Above a robot's gripper stands a small camera, 68 mm wide, 20 mm high, 16 mm deep and 42 g in mass, and this piece carries it from behind. With x forward from the wrist's centre and z up, the camera's front lies at x = 145.5, z = 69 and looks 10 degrees down; the gripper's roof is at z = 2, where M3 screws come up at (125, ±19) and a thin cable comes up at (123, 0). A separate front closes the housing from x = 132 forward and brings two bosses with 2.2 mm holes for tapping screws 2.9 x 6.5 at z = 46, y = ±17; the camera gives off 2 W, the arm moves quickly, and 120 are needed a year.

The camera is light, so stiffness matters more than strength: a shaking picture is useless. I make a hollow post 86 mm high, 56 mm wide at its foot and about 80 mm at the head, with 1.6 mm walls. Closed by its front it becomes a box. It is sintered in PA12 and painted.

Four thin upright ribs end in a plane tilted by 10 degrees, just behind the camera. The camera is bonded to them, so the ribs set its angle and air can pass between.

The foot is 2 mm thick and has two bosses for M3 inserts, 38 mm apart, and a 6 mm hole for the cable. Two wells from behind take the screws into the front and hide their heads. At the parting, a slot 16 mm high and 3 mm wide in one side lets in a little air, but it lies below the camera and nothing opens above, so it carries off next to none of the 2 W. They leave through the camera's front and the walls. At 10 W/m²K the front's 1360 mm² pass 0.014 W/K; the camera's other 4200 mm² pass 0.042 to the head, whose 7500 mm² of wall pass 0.075 on, together 0.027. In still air the camera therefore runs 2 / 0.041, or nearly 50 K, above the room, and it must be rated for that.

The model, in CadQuery:

```python
"""Camera post."""

import math
import cadquery as cq

UP = (0, 0, 1)
EAST = (1, 0, 0)
NORTH = (0, 1, 0)
DRAFT, LEAN, SHUT_OFF = 0.6, 1.2, 3  # degrees, on mouldings: plain walls and ribs, sculpted walls, and where steel shuts on steel
SHELL = 2
THIN_SHELL = 1.6
PALM_Z = (-22, 2)
POST_ROWS = [(PALM_Z[1], 117, 138, 28), (30, 118, 138, 28), (50, 119, 139, 29), (56, 118, 142, 39), (82, 121, 147, 40), (88, 124, 145, 36)]  # z, rear x, front x, half width
RIB, FAR = 1.4, 2000
POST_SCREWS = [(125, -19), (125, 19)]
CAMERA_LEAD = (123, 0)
WRIST_EYE = cq.Plane((145.5, 0, 69), NORTH, (math.cos(math.radians(10)), 0, -math.sin(math.radians(10))))
POST_SPLIT = cq.Plane((132, 0, 0), UP, EAST)
POST_TIES = [(46, -17), (46, 17)]


def slope(degrees):
    return math.tan(math.radians(degrees))


def section(x, y0, y1, low, high, n, rake):
    """Half an outline across X at x, from the height low to its crown. n: 2 an ellipse, 6 nearly square. Its sides lean in, and its crown lies rake degrees further along X."""
    y, half, tall, turns = (y0 + y1) / 2, (y1 - y0) / 2, high - low, [k * math.pi / 400 for k in range(401)]
    lean, ahead = slope(LEAN) * abs(tall), slope(rake) * abs(tall)
    rise = [math.sin(t) ** (2 / n) if 0 < k < 400 else 0 for k, t in enumerate(turns)]
    fine = [
        cq.Vector(x + ahead * r, y + (half - lean * r) * math.copysign(abs(math.cos(t)) ** (2 / n), math.cos(t)), low + tall * r)
        for t, r in zip(turns, rise)
    ]
    run = [0]
    for a, b in zip(fine, fine[1:]):
        run.append(run[-1] + (b - a).Length)
    points = [fine[0]]
    for k in range(1, 14):
        s = run[-1] * k / 14
        i = max(j for j, length in enumerate(run) if length <= s)
        points.append(fine[i] + (fine[i + 1] - fine[i]) * ((s - run[i]) / (run[i + 1] - run[i])))
    points.append(fine[-1])
    ways = [cq.Vector(way * ahead, -lean, way * tall).normalized() * (run[-1] / 14) for way in (1, -1)]
    crown = cq.Edge.makeSpline(points, tangents=ways, parameters=list(range(15)), scale=False)
    return cq.Wire.assembleEdges([crown, cq.Edge.makeLine(points[-1], points[0])])


def even(rows, count, span=5):
    """Rows at even steps, on curves that pass through the given ones and never overshoot them. The first span columns are lengths."""
    steps = [math.dist(a[:span], b[:span]) for a, b in zip(rows, rows[1:])]
    rates = [[(v - u) / h for u, v in zip(a, b)] for a, b, h in zip(rows, rows[1:], steps)]
    slopes = [rates[0], *([2 * p * q / (p + q) if p * q > 0 else 0 for p, q in zip(a, b)] for a, b in zip(rates, rates[1:])), rates[-1]]
    out = []
    for i in range(count):
        s, k = i * sum(steps) / (count - 1), 0
        while k < len(steps) - 1 and s > steps[k]:
            s, k = s - steps[k], k + 1
        t, h = s / steps[k], steps[k]
        out.append([
            (1 + 2 * t) * (1 - t) ** 2 * a + t * (1 - t) ** 2 * h * p + t * t * (3 - 2 * t) * b + t * t * (t - 1) * h * q
            for a, b, p, q in zip(rows[k], rows[k + 1], slopes[k], slopes[k + 1])
        ])
    return out


def hull(rows, wall=0, count=26):
    """The rear half of a smooth solid through rows; it reaches a little past the split. With wall: the room inside it."""
    if wall:
        def rate(k, i):
            a, b = rows[max(k - 1, 0)], rows[min(k + 1, len(rows) - 1)]
            return (b[i] - a[i]) / (b[0] - a[0])

        inner = [
            (r[0], *(r[i] + wall * math.hypot(1, rate(k, i)) * (1 if i % 2 else -1) for i in range(1, 5)), r[5])
            for k, r in enumerate(rows)
        ]
        rows = [(inner[0][0] + wall, *inner[0][1:]), *inner[1:-1], (inner[-1][0] - wall, *inner[-1][1:])]
    rows = even(rows, count)
    start, length = rows[0][0], rows[-1][0] - rows[0][0]
    sections = [
        section(x, y0, y1, 1 if wall else 0.5, z0, n, DRAFT - 2 * DRAFT * (x - start) / length)
        for x, y0, y1, z0, z1, n in rows
    ]
    return cq.Workplane(obj=cq.Solid.makeLoft(sections).moved(cq.Location(POST_SPLIT)))


def tapered(x, y, low, high, r=0, angle=DRAFT, true_at=None):
    """A prism with draft on the split: it narrows from low to high, and has its given size at true_at, or else at low."""
    grow = 0 if true_at is None else slope(angle) * abs(true_at - low)
    profile = cq.Sketch().rect(x[1] - x[0] + 2 * grow, y[1] - y[0] + 2 * grow)
    if r:
        profile = profile.vertices().fillet(r + grow)
    return (
        cq.Workplane(POST_SPLIT)
        .workplane(offset=low)
        .pushPoints([((x[0] + x[1]) / 2, (y[0] + y[1]) / 2)])
        .placeSketch(profile)
        .extrude(high - low, taper=angle)
    )


def bosses(d, low, high):
    """Round bosses or holes with draft at the ties: d across at low, and wider toward high."""
    return (
        cq.Workplane(POST_SPLIT)
        .workplane(offset=low)
        .pushPoints(POST_TIES)
        .circle(d / 2)
        .extrude(high - low, taper=-DRAFT)
    )


def beyond(plane, offset=0):
    """All that lies on the far side of a plane."""
    return cq.Workplane(plane).workplane(offset=offset).rect(2 * FAR, 2 * FAR).extrude(FAR)


def post_rows(lift):
    x = POST_SPLIT.origin.x
    return [(z - (k == 0) + lift * (k in (2, 3)), -w, w, x0 - x, x1 - x, 5) for k, (z, x0, x1, w) in enumerate(POST_ROWS)]  # the hollow flares higher up than the head does


# The room inside, less its floor and ribs
room = hull(post_rows(0.7 * THIN_SHELL), THIN_SHELL)
room = room.cut(tapered((-20, PALM_Z[1] + SHELL), (-50, 50), -30, 3, true_at=0))

screw = 2.9
room = room.cut(bosses(2 * screw + 3.4, 2, -50))
for u, y in POST_SCREWS:
    depth = u - POST_SPLIT.origin.x
    room = room.cut(tapered((0, PALM_Z[1] + 8.5), (y - 3.5, y + 3.5), -30, depth + 3.5, r=1, true_at=depth))
for y in (-26, -9, 9, 26):
    rib = tapered((62, 81), (y - RIB / 2, y + RIB / 2), -30, 2, true_at=0)
    room = room.cut(rib.cut(beyond(WRIST_EYE, -16.05)))

post = hull(post_rows(0)).cut(room).cut(beyond(POST_SPLIT))

# Holes for the tapping screws that hold the two halves together
post = post.cut(bosses(2 * screw + 0.4, -SHELL, -50)).cut(bosses(screw + 0.3, 1, -4))

post = post.cut(tapered((20, 36), (20, 40), 1, -3, angle=SHUT_OFF))  # the vent

# Holes for brass inserts, and the seat that they open into
palm = cq.Workplane("XY", origin=(0, 0, PALM_Z[1]))
seat = cq.Workplane("XY", origin=(105, 0, PALM_Z[1] - 60)).box(90, 70, 60, centered=(True, True, False))
post = (
    post.cut(seat)
    .cut(palm.pushPoints(POST_SCREWS).circle(4 / 2).extrude(7))
    .cut(palm.pushPoints([CAMERA_LEAD]).circle(6 / 2).extrude(SHELL + 0.2))
)

result = post
```
